- Anchors a 15 mm charging lead in the tail of a two-part handle, and carries the nut that seals it.
- Datum: the handle's end face; z points out along the lead, mm.
- Handle: end wall 2.5 thick with a hexagonal opening, 21.2 across flats, split lengthwise; the two halves close round this piece.
- Lead: a brass ferrule 18 across, 16 inside and 10 long is crimped on it. It lies at z = -15 to -5 and pulls outwards with 160 N.
- Nut: M38 x 1.5 inside, threaded from z = 0 to 12; its 38 mm bore runs on to 13.
- Rubber bush: 22 across, foot at z = 2.5, squeezed from outside by the nut; support it up to about z = 19.
- Outdoors, -25 to +50 °C; 30,000 a year.

The pull runs from ferrule to handle, so I give it two plain shoulders. Inside, the 18.2 mm ferrule bore steps down to 15.8. The ferrule bears there on about 53 mm², at 3 MPa. Outside, a 25 mm collar sits behind the end wall and bears on about 100 mm². The hexagon between collar and flange, 21 across flats, stops it turning when the nut is tightened.

PA6-GF30 keeps the thread and the shoulders stiff. The thread is 38 mm across and ends at z = 12.

A solid plug of that size would sink and distort the thread. I core a ring-shaped hollow between the thread and the bush's pocket, which leaves about 3 mm under the thread's crests and a tube with a 2 mm wall round the bush. The tube reaches to z = 19, so the bush stands free only where the nut presses. A tool split lengthwise forms the thread.

The model, in CadQuery:

```python
"""Gland body."""

from math import cos, radians, sin, tan
import cadquery as cq

DRAFT = 0.6
LEAD_D = 15
END_WALL = 2.5
THREAD_D = 38
THREAD_LENGTH = 13
GLAND_HEX, GLAND_BORE, GLAND_IN, GLAND_OUT, BUSH_D = 21, LEAD_D + 0.8, -15, 19, 22
FERRULE_D = 18
FERRULE_LENGTH = 10


def widening(length):
    """What draft adds to a diameter over this length."""
    return 2 * abs(length) * tan(radians(DRAFT))


def rod(d, z0, z1):
    return cq.Workplane("XY", origin=(0, 0, z0)).circle(d / 2).extrude(z1 - z0)


def turned(*profile):
    """A round body from (diameter, z) corners."""
    return (
        cq.Workplane("XZ")
        .polyline([(d / 2, z) for d, z in profile])
        .close()
        .revolve(360, (0, 0, 0), (0, 1, 0))
    )


shoulder = GLAND_IN + FERRULE_LENGTH

# threaded cup with the drafted bush boss inside it
cup = turned(
    (0, 0),
    (GLAND_HEX - 2, 0),
    (THREAD_D, 0.4),
    (THREAD_D, THREAD_LENGTH - 1),
    (THREAD_D - 6 + widening(THREAD_LENGTH - 1 - END_WALL), THREAD_LENGTH - 1),
    (THREAD_D - 6, END_WALL),
    (BUSH_D + 4 + widening(GLAND_OUT - END_WALL), END_WALL),
    (BUSH_D + 4, GLAND_OUT),
    (0, GLAND_OUT),
)

# hexagon with flats facing +x and -x
hex_r = GLAND_HEX / 2 / cos(radians(30))
hexagon = (
    cq.Workplane("XY", origin=(0, 0, shoulder))
    .polyline([(hex_r * cos(radians(a)), hex_r * sin(radians(a))) for a in range(30, 390, 60)])
    .close()
    .extrude(1 - shoulder)
)

# ferrule socket, lead bore and bush seat, each drafted
bore = turned(
    (0, GLAND_IN),
    (FERRULE_D + 0.2 + widening(FERRULE_LENGTH), GLAND_IN),
    (FERRULE_D + 0.2, shoulder),
    (GLAND_BORE, shoulder),
    (GLAND_BORE + widening(END_WALL - shoulder), END_WALL),
    (BUSH_D, END_WALL),
    (BUSH_D + widening(GLAND_OUT - END_WALL), GLAND_OUT),
    (0, GLAND_OUT),
)

result = (
    cup.union(hexagon)
    .union(rod(GLAND_HEX + 4, shoulder, -END_WALL - 0.1))
    .union(rod(FERRULE_D + 4, GLAND_IN, shoulder))
    .cut(bore)
)
```
